A brittle samarium-cobalt ring magnet, 18 mm outside, 14.04 mm inside and 24 mm long, drives a pump's shaft at 60,000 rpm and could crack if its outside were free. This part has to hold it together without shorting its field. From the magnet's lower end, the hub's collar starts 1 mm below and is 19.6 mm across; the hub itself is 14 mm. The fixed motor core round the magnet has a 21 mm bore, and the shaft may move 0.1 mm sideways. The pump is baked at up to 100 °C, and 1,000 are built a year.

The field has to pass through the wall, which rules out magnetic steel. Titanium grade 5 is non-magnetic and strong. The sleeve is turned, and its bore is ground to 17.96 mm, because the grip depends on it.

Shrunk on hot, it has 0.04 mm interference on the diameter. With both rings stretching, that presses on the magnet with about 17 MPa and puts it under 17 × 9 / 2 = 77 MPa of compression. Spinning pulls the other way with about 25 MPa, so the magnet never goes into tension. The sleeve itself carries roughly 17 × 9 / 0.82 = 190 MPa.

The outside is 19.6 mm, which leaves 0.7 mm to the core, well over the shaft's movement. A 1 mm lip at the lower end fills the space between magnet and collar, so the sleeve can't creep off. Its 15 mm hole clears the hub.

The part in FreeCAD (millimetres):

```python
"""Magnet sleeve. Its lip is caught between the magnet and the hub's collar."""

import FreeCAD as App
import Part
from FreeCAD import Vector

EDGE = 0.5
SLEEVE_TIGHT = 0.02
CORE_H = 24
HUB_R = 7
MAGNET_R = 9
CAN_R = 9.8
CAN_LIP = 1

bottom = Vector(0, 0, -CAN_LIP)

body = Part.makeCylinder(CAN_R, CORE_H + CAN_LIP, bottom)
body = body.cut(Part.makeCylinder(HUB_R + EDGE, CORE_H + CAN_LIP, bottom))
body = body.cut(Part.makeCylinder(MAGNET_R - SLEEVE_TIGHT, CORE_H))

result = body
Part.show(result)
```
